This arm holds a driven rear wheel of a stair-climbing wheelchair and swings it down from beside the track beam. Two per chair, 1,200 a year.

The datum is the pivot shaft's axis, at the arm's inner face.

- **Shaft:** a 30 mm spigot, 8 mm long, with a 36 mm collar against the inner face. The joint is permanent.
- **Hub motor:** its axis is 204 mm away, on the arm's outer side. It has an 80 mm flange, a 20 mm register 6 mm long, and four M6 threads, 13 mm deep, on a 60 mm circle at 45 degrees to the arm.
- **Beam:** its skin lies 5 mm inside the inner face, with screw heads 2.75 mm high on it.
- **Motor lead:** 8 mm cable, to be held on the outer side near the pivot.

The wheel's mid-plane is 76 mm out from the inner face. It carries up to 1,180 N. The arm lives outdoors among stair edges.

Twist sets the thickness. The wheel stands 71 mm outside the arm's middle, so 1,180 N twists it with 84 N m. In a 56 x 10 mm section that gives about 50 MPa of shear. Bending at the shaft's hole is 240 N m, or 54 MPa. A flat 10 mm plate of S355 takes both and needs only laser cutting and a little drilling.

The arm is 56 mm wide, which leaves 13 mm of steel round the 30 mm shaft hole for the weld. At the motor it widens to an 84 mm round pad, just beyond the 80 mm flange, with 40 mm fillets leading into it. A 20.2 mm hole takes the register, so the screws don't have to locate the motor.

Only 2.25 mm is left over the beam's screw heads. The four motor screws are therefore countersunk flush into the inner face. An M4 thread, 50 mm from the pivot, holds a clip for the motor lead.

The part in build123d (millimetres):

```python
"""Rear swing arm."""

import math
from build123d import *

M6_CLEAR = 6.6
REAR_SHAFT = (110, 80)
WHEEL = (296, 163)
SWING_T = 10
SWING_ROOT_R = 28
STUB_D = 30
MOTOR_PCD, MOTOR_PAD_R = 60, 42
SWING_CLIP = (50, 0)


def polar(length, angle, centre=(0, 0)):
    return centre[0] + length * math.cos(math.radians(angle)), centre[1] + length * math.sin(math.radians(angle))


REAR_ARM_L = math.dist(REAR_SHAFT, WHEEL)
MOTOR_SCREWS = [polar(MOTOR_PCD / 2, 45 + 90 * k, (REAR_ARM_L, 0)) for k in range(4)]

with BuildPart() as arm:
    with BuildSketch() as face:
        with Locations((REAR_ARM_L / 2, 0)):
            SlotCenterToCenter(REAR_ARM_L, 2 * SWING_ROOT_R)
        with Locations((REAR_ARM_L, 0)):
            Circle(MOTOR_PAD_R)
        fillet(face.vertices().filter_by_position(Axis.X, REAR_ARM_L / 2, REAR_ARM_L - 1), 40)
        Circle(STUB_D / 2, mode=Mode.SUBTRACT)
        with Locations((REAR_ARM_L, 0)):
            Circle(10.1, mode=Mode.SUBTRACT)  # the motor's register
        with Locations(SWING_CLIP):
            Circle(2, mode=Mode.SUBTRACT)
    extrude(amount=SWING_T)
    with Locations(*[Pos(*at) * Rot(180, 0, 0) for at in MOTOR_SCREWS]):
        CounterSinkHole(M6_CLEAR / 2, 6.9, counter_sink_angle=90)

result = arm.part
```
